- Bearing housing at the crossing of a scissor lift, one in each of two arms.
- Datum: the mid-plane between the arms. Each arm is a box tube 80 mm wide whose inner wall is 50 mm from the datum, with a 32 mm hole through it.
- The arms turn on one 19.9 mm pin through both housings.
- Each end takes a flanged bush: 20 bore, 23 outside, 20 long, flange 30 x 1.5 mm. The inner flanges meet at the datum and keep the arms apart.
- Load: 9 kN across the pin with the lift at its lowest.
- Once the arm is welded, it can be drilled or reamed but not machined.
- 3,000 a year.

Two bushes set well apart keep an arm from leaning on its pin, so the boss runs from the datum, less one flange, through the whole arm and 4 mm out the far side for a weld. That makes 132.5 mm.

I choose drawn S355 tube, 31.75 mm outside with a 5.56 mm wall. It slips into the arm's 32 mm hole, and its 20.6 mm bore already clears the pin, so only the ends need machining. Each end has a 23 mm seat, 22 mm deep for a 20 mm bush, with a 0.5 mm lead-in chamfer. Under the bush 4.4 mm of wall remains to carry the 9 kN.

The tube is faced and chamfered first. The seats are opened with a 22.7 mm core drill and reamed to 23 mm after welding, since a seat finished earlier would go out of round. They are masked for the powder coat.

The model, in CadQuery:

```python
"""Centre boss, along z with its outer end at z = 0; the mid-plane between the arms is at z = 134.

FRONT_Y and REAR_Y, the middles of the arms, are measured from the middle of the table, 13 mm from that plane.
"""

from math import radians, tan
import cadquery as cq

ARM_TUBE = (80, 40, 3)
BOSS_TUBE = (31.75, 5.56)
FRONT_Y, REAR_Y = -77, 103
MID_Y = (FRONT_Y + REAR_Y) / 2
BOSS_PROUD = 4
BUSH_D = 23
BUSH_L = 20
FLANGE_T = 1.5
SEAT_L = BUSH_L + 2
FRONT_OUT = FRONT_Y - ARM_TUBE[0] / 2 - BOSS_PROUD
CENTRE_BOSS_L = MID_Y - FRONT_OUT - FLANGE_T


def boss_profile(length):
    """Tube with a bush seat reamed in each end."""
    out, bore, seat = BOSS_TUBE[0] / 2, BOSS_TUBE[0] / 2 - BOSS_TUBE[1], BUSH_D / 2
    end = [(bore, SEAT_L + (seat - bore) / tan(radians(59))), (seat, SEAT_L), (seat, 0.5), (seat + 0.5, 0), (out, 0)]
    return end + [(r, length - z) for r, z in reversed(end)]


profile = boss_profile(CENTRE_BOSS_L)

result = (
    cq.Workplane("XZ")
    .polyline(profile)
    .close()
    .revolve(360, (0, 0, 0), (0, 1, 0))
)
```
